The steered front bogie of a pallet wrapper is a narrow steel box, and this part closes it above and carries the kingpin. Lengths are from the kingpin's axis. The box's two side walls are 6 mm thick, 70 mm apart over their outsides, and run from 192 mm ahead to 125 mm behind. The kingpin has a 30 mm spigot, 8 mm long, under a 54 mm collar. The wheels' axle lies directly below it. They carry 1.1 kN, about 2 kN in an emergency stop, and in a turn 0.6 kN sideways at the floor, 205 mm below the collar. A 6 mm spring hanger, 70 to 121 mm behind the axis, pulls forward from beneath with up to 0.37 kN. The feeler arm's flange is bolted flat against the right wall's outside, 80 to 172 mm ahead of the axis, and reaches up to this part's upper face. Yearly need: 300.

The kingpin's 123 N m (0.6 kN x 205 mm) must get into two thin side walls. The part lies on top of both walls, flush with their outsides, so that the wheel load goes straight into their edges, and is welded along them. On the right the weld is ground flush from 75 to 177 mm ahead, as the feeler arm's flange covers the seam there and would rock on a bead.

The gap between the walls is 58 mm and the collar 54 mm, so a sideways load reaches the walls after 2 mm. The 8 mm thickness matches the spigot's length, so the pin can be welded from below as well.

It is laser-cut from S235, 317 x 70 mm, with one 30.4 mm hole that centres the spigot for welding.

CAD program (FreeCAD, mm):

```python
"""Bogie top."""

import FreeCAD as App
import Part
from FreeCAD import Vector

BOX_FRONT = -192
BOX_REAR = 125
BOX_HALF = 35
BOX_TOP_T = 8

top = Part.makeBox(BOX_REAR - BOX_FRONT, 2 * BOX_HALF, BOX_TOP_T, Vector(BOX_FRONT, -BOX_HALF, 0))
top = top.makeFillet(2, [e for e in top.Edges if e.BoundBox.ZLength > BOX_TOP_T / 2])
top = top.cut(Part.makeCylinder(15.2, BOX_TOP_T + 2, Vector(0, 0, -1)))

result = top
Part.show(result)
```
